A handle arm turns on a steel cheek 1 mm thick, and this part is its bearing. The handle must come off again with a screwdriver from outside.

- Datum: the cheek's inner face, on the hinge axis.
- An M3 countersunk screw comes through the cheek and reaches 3 mm past the datum.
- The arm has a 5.0 mm bore. Its faces lie 0.8 and 3.2 mm from the datum.
- A wave washer, 5.3 bore, fills the 0.8 mm gap and must stay squeezed; the arm must turn through 60° without being clamped.
- Radial load from the arm: 650 N.
- Free depth: 7 mm from the datum.
- It must be held from turning while the screw is driven.
- Indoor air; 40,000 a year, two per product.

The screw must tighten hard while the arm stays free, so the part is a sleeve nut: the screw draws its end against the cheek, and the arm turns on its shank.

The shank is 4.9 in diameter for the 5.0 bore and 3.3 long, 0.1 more than the arm's inner face needs. The head therefore retains the arm without pinching it. The load acts about 2 mm from the cheek: 650 × 2 = 1,300 N·mm on a 4.9/3 mm tube is about 130 MPa, well within mild steel.

The head is a hexagon 7 across flats and 1.5 high, so a spanner holds it. The whole part is 4.8 long. Tapped right through, it uses all 3 mm of the screw, six turns.

At 40,000 a year cold heading beats turning from bar. Soft heading steel suits it, followed by drilling, tapping and zinc plating.

The part in CadQuery (millimetres):

```python
"""Pivot. A sleeve nut, which a case screw draws against the cheek; its head holds the arm on the wave washer."""

import math

import cadquery as cq

SHEET = 1
SCREW = 3
PIVOT_D = 5
PIVOT_HEAD = (7, 1.5)  # across its flats, and height
WASHER = 0.8  # the wave washer, squeezed from 1.1
ARM = 2.3

# z = 0 is the cheek's outside
shank, seat = PIVOT_D / 2 - 0.05, -SHEET - WASHER - ARM - 0.2

head = (
    cq.Workplane("XY", origin=(0, 0, seat))
    .polygon(6, PIVOT_HEAD[0] / math.cos(math.pi / 6))
    .circle(SCREW / 2)
    .extrude(-PIVOT_HEAD[1])
)
sleeve = (
    cq.Workplane("XY", origin=(0, 0, seat))
    .circle(shank)
    .circle(SCREW / 2)
    .extrude(-SHEET - seat)
)

result = head.union(sleeve)
```
